Design the hollow pivot on which a desk robot's head turns, 45° each way at 60°/s. Heights are from the top of the collar's hub, on the pivot's axis.

- Collar (ABS, greased): an upper bore of 26.2 mm near height 0, under a 0.4 mm chamfer, and a lower one of 25.2 mm. The hub ends at −15.7.
- Helmet: two halves close round the pivot from front and back. Their opening is 31.2 mm across up to height 4.8. Their ribs can be notched between 5 and 7 mm to grip it, with 40.2 mm between notch flanks.
- Gear below: its face meets the pivot at −18.3. A rim on it, 2.1 mm high, goes round the pivot's end, and three crush ribs in the rim centre it on a diameter of 25 mm. It has two 2.6 mm thread-forming screws at 8.8 mm from the axis, and a key 3 mm wide and 1.7 mm high. Torque is up to 0.24 N m.
- Cables of 2.5, 2, 1 and 1 mm pass through.
- A 30 N sideways pull acts on the head at height 73.5.
- No maintenance beyond the first greasing. 1,000 a year.

Acetal runs well against ABS at this low speed, and injection moulding gives flange, lands and bore in one piece.

The pull sets the bearing. Two lands, 26 and 25 mm across, touch the collar 12.5 mm apart. The upper one carries about 210 N, or 210 / (26 × 2.6) = 3.1 MPa, which a plain bearing takes easily. The waist between them stands clear, so only the lands need accuracy. Their step also lets the neck slide in without scraping the upper bore. A 31 mm shoulder rests on the hub and carries the head's weight.

At the top is a flange, 40 mm square and 2 mm thick. The helmet's halves trap it in their notches, and its flat sides pass the torque without screws.

The wall is about 2 mm, which leaves a 21 mm bore. Two bosses inside it take the gear's screws and still leave about 12 mm between them for the cables. A keyway 3.2 mm wide takes the drive, so the screws only clamp.

The part in FreeCAD (millimetres):

```python
"""Neck. It stands on its shoulder, and runs on two lands. The top of the collar's hub, height 0 in the brief, is at z = 226.5 here."""

import math
import FreeCAD as App
import Part
from FreeCAD import Vector

WALL = 2
JOURNAL_D, LAND, LAND_TAPER, HUB_Z, DISH_Z = (25, 26), 3, 0.03, 210.8, 226.5  # the neck runs on a lower and an upper land in the collar's hub, with silicone grease
NECK_D = 31
NECK_END = 208.2
NECK_FLANGE = 40
NECK_FLANGE_Z = 231.5
NECK_SCREW_Y = 8.8
FIT = 0.1
DRAFT = 0.75
PILOT = 2.1
Z = Vector(0, 0, 1)


def tan(degrees):
    return math.tan(math.radians(degrees))


def boss(at, way, d, length, draft=DRAFT):
    """A round post that is d across at its start and widens by its draft."""
    return Part.makeCone(d / 2, d / 2 + length * tan(draft), length, at, way)


def turned(points):
    """A solid of revolution about the z axis, from (radius, height) points."""
    outline = [Vector(r, 0, z) for r, z in points]
    return Part.Face(Part.makePolygon(outline + outline[:1])).revolve(Vector(0, 0, 0), Z, 360)


top, (lower, upper) = NECK_FLANGE_Z + WALL, (d / 2 for d in JOURNAL_D)
bore, shoulder = lower - WALL, NECK_D / 2

flange = Part.makeBox(NECK_FLANGE, NECK_FLANGE, WALL, Vector(-NECK_FLANGE / 2, -NECK_FLANGE / 2, NECK_FLANGE_Z))
flange = flange.makeFillet(3, [e for e in flange.Edges if e.BoundBox.ZLength > WALL / 2])
body = turned([(0, NECK_END), (lower - 0.4, NECK_END), (lower - LAND_TAPER, NECK_END + 0.4), (lower + LAND_TAPER, HUB_Z + LAND), (lower + 0.2, DISH_Z - LAND - 1),
               (upper - LAND_TAPER, DISH_Z - LAND), (upper, DISH_Z), (shoulder - 0.06, DISH_Z), (shoulder, NECK_FLANGE_Z), (0, NECK_FLANGE_Z)])
neck = flange.fuse(body).removeSplitter()
neck = neck.cut(turned([(0, NECK_END), (bore, NECK_END), (bore + 0.4, DISH_Z + 0.5), (shoulder - WALL - 0.1, DISH_Z + 3), (shoulder - WALL, top - 0.7), (shoulder - WALL + 0.7, top), (0, top)]))
neck = neck.fuse([boss(Vector(0, side * NECK_SCREW_Y, NECK_END), Z, 5.2, 10, -DRAFT) for side in (1, -1)]).removeSplitter()
neck = neck.cut([boss(Vector(0, side * NECK_SCREW_Y, NECK_END), Z, PILOT, 10, 0.55) for side in (1, -1)])
key_width = 3 + 2 * FIT
neck = neck.cut(Part.makeBox(4, key_width, 2, Vector(lower - 1 - 2, -key_width / 2, NECK_END)))  # keyway

result = neck.removeSplitter()
Part.show(result)
```
